A roller head hangs from a vertical slide by this part and must tilt slightly for levelling. Datum: centre of its lower edge, on the slide's face; x right, z up, in mm.

- Slide: M4 threads at (±23, 16) and (±23, 62); a 12 mm pivot bore at (0, 31).
- Two screws in the slide push inward along x on 4 mm pins at (±31, 68), which this part carries. The slide has 5.5 mm openings for them.
- Head foot below: M3 screws from beneath at x ±31 and ±10, and 4 mm dowels at x ±20.5, all 4 in front of the slide's face.
- Tilt of at least 0.3° each way, then locked.
- Screws in the foot need free access from x ±41 outward.
- Load: 50 N up, 29 in front of the slide. The motor's overhang adds 1.3 N m about the pivot.
- Annual need: 20.

Levelling decides the hole pattern. A reamed 12 mm hole holds the pivot, and the four M4 screws pass through 4.5 mm holes. The farthest pair is 38.6 mm from the pivot, so 0.25 mm of play gives 0.25/38.6 = 6.5 mrad, or 0.37° each way.

The pins sit 37 mm above the pivot. Holding the motor's 1.3 N m there takes 1,300/37 = 35 N, light work for the levelling screws.

The part is a plate milled from aluminium 6061-T6, 74 × 74 × 8 mm. That leaves 6 mm from pin centres to the edges and keeps the foot's screws free. The 8 mm takes M3 threads in the lower edge with 2.5 mm of wall each side. The roller's 50 N acts 21 mm in front of the plate and pries the foot about the plate's front edge; over the 4 mm from there to the screws that is about 260 N, shared by four. The M4 heads are sunk in front.

The model, in CadQuery:

```python
"""Head upright."""

import math
import cadquery as cq

FOOT_H = 15
BASE_T = 12
DECK = FOOT_H + BASE_T
LEAD_IN = 0.5  # chamfer on seats and shaft ends
PIN_FIT = 0.02  # off the hole, for a bought pin that is pressed in
DOWEL_D = 4
AXIS_H = 28  # screw and guide shafts over the deck
CARRIAGE_TOP = 19
TABLE_T = 28
PEDESTAL_H = 8
GANTRY_Z = 226
ROLLER_D = 50
ROLLER_Z = DECK + AXIS_H + CARRIAGE_TOP + PEDESTAL_H + TABLE_T + ROLLER_D / 2
CHEEK_RISE = 29
BEAM_T = 12
SOLE_T = 8
UPRIGHT_W, UPRIGHT_H, UPRIGHT_T = 74, 74, 8
UPRIGHT_Z = ROLLER_Z + CHEEK_RISE + BEAM_T + SOLE_T
UPRIGHT_SCREWS = [(x, z) for x in (-23, 23) for z in (16, 62)]
UPRIGHT_FIXINGS = (-31, -10, 10, 31)  # from below
PIVOT_Z = 31
PIVOT_D = 12
UPRIGHT_DOWELS = (-20.5, 20.5)
LEVEL_X = 31
LEVEL_Z = 26
LEVEL_SEAT = 5
PITCH = {3: 0.5, 4: 0.7, 5: 0.8, 6: 1}
CLEARANCE = {3: 3.4, 4: 4.5, 5: 5.5, 6: 6.6}
COUNTERBORE = {3: (6, 3.4), 4: (8, 4.4), 5: (10, 5.5), 6: (11, 6.5)}
POINT = math.tan(math.radians(20)) / 2  # height of a 140 degree drill point, in diameters


def blind_hole(d, depth, pilot_d, pilot_depth, lead_in=0):
    """A hole that runs up from the origin. The pilot is the smaller hole that goes on below a thread or a reamed length."""
    mouth = [(d / 2 + lead_in, 0), (d / 2, lead_in)] if lead_in else [(d / 2, 0)]
    profile = [
        (0, 0),
        *mouth,
        (d / 2, depth),
        (pilot_d / 2, depth),
        (pilot_d / 2, pilot_depth),
        (0, pilot_depth + POINT * pilot_d),
    ]
    return cq.Workplane("XZ").polyline(profile).close().revolve(360, (0, 0), (0, 1))


def tapped(m, depth):
    return blind_hole(m, depth, round(m - PITCH[m], 1), depth + 2 * PITCH[m])


def reamed(d, depth):
    return blind_hole(d, depth, round(d - 0.2, 1), depth + 1, LEAD_IN if d > 6 else 0.3)


upright = cq.Workplane("XY").box(UPRIGHT_W, UPRIGHT_T, UPRIGHT_H, centered=(True, True, False)).translate((0, -UPRIGHT_T / 2, 0))

# slide screws
upright = (
    cq.Workplane("XZ", origin=(0, -UPRIGHT_T, 0))
    .add(upright)
    .pushPoints(UPRIGHT_SCREWS)
    .cboreHole(CLEARANCE[4], *COUNTERBORE[4])
)

# pivot
upright = (
    upright.pushPoints([(0, PIVOT_Z)])
    .hole(PIVOT_D)
    .faces("<Y")
    .edges(cq.selectors.RadiusNthSelector(-1))
    .chamfer(LEAD_IN)
)

# levelling pins
level_pin = reamed(DOWEL_D - PIN_FIT, LEVEL_SEAT).rotate((0, 0, 0), (1, 0, 0), 90)
for x in (-LEVEL_X, LEVEL_X):
    upright = upright.cut(level_pin.translate((x, 0, GANTRY_Z + LEVEL_Z - UPRIGHT_Z)))

# foot screws
foot_screw = tapped(3, 8.5)
for x in UPRIGHT_FIXINGS:
    upright = upright.cut(foot_screw.translate((x, -UPRIGHT_T / 2, 0)))

# foot dowels
foot_dowel = reamed(DOWEL_D - PIN_FIT, 6)
for x in UPRIGHT_DOWELS:
    upright = upright.cut(foot_dowel.translate((x, -UPRIGHT_T / 2, 0)))

result = upright
```
